Please design the pivot hub of a trailing suspension arm for a tracked robot. The arm is 15 mm plate with a rounded eye of 26 mm radius at the pivot; its hole will be cut to suit you.

The hub carries two flanged bronze bushes, one from each end, on a fixed 25 mm pin. Each bush is 30 outside, with a barrel 17.5 long below a flange 35 across and 2.5 thick. An O-ring of 3 mm cord and 35 bore lies round each flange and seals against the hub's end.

Measured from the arm's inner face, the wheel's middle plane is 75 outboard. The wheel carries about 430 N at rest and 6 kN in a knock. The arm swings some 20 degrees in all, in mud and coal dust. Make 100 a year.

The wheel runs well outboard of the arm, so the hub must resist tilting more than plain load. It is a ring of S355, turned from bar and welded into the arm, flush with the inner face, so that all its extra length reaches toward the wheel.

At 38 long, its middle lies 19 from the arm's inner face and the wheel's overhang is 56. A 6 kN knock then tilts it with 336 N m. The length also takes both 17.5 barrels with 3 mm between them for grease.

The outside is 40. That leaves 5 mm of wall round the finished 30 bore, 6 mm of the arm's eye for the weld, and an end face that lies under the O-ring's cord, whose middle runs at 38.

Welding pulls the ring out of round, so the seat for both bushes is bored afterwards, in one cut, which also keeps them in line. A ring turned to the finished 30 would leave nothing for that cut, so it is turned to a 29 bore, which leaves 0.5 a side. The outer edges have 0.5 chamfers. Those of the bore are 1, of which the cut leaves 0.5 to lead the bushes in.

The part in CadQuery (millimetres):

```python
"""Arm boss."""

import cadquery as cq

BUSH_OD = 30
BORE_STOCK = 1  # on the diameter: the seat is bored to BUSH_OD once the ring is welded in
BOSS_D = 40
BOSS_L = 38

bore = BUSH_OD - BORE_STOCK

boss = (
    cq.Workplane("XY")
    .circle(BOSS_D / 2)
    .circle(bore / 2)
    .extrude(BOSS_L)
    .edges(cq.selectors.RadiusNthSelector(0))
    .chamfer(1)  # boring leaves 0.5 of the inner chamfers
    .edges(cq.selectors.RadiusNthSelector(-1))
    .chamfer(0.5)
)

result = boss
```
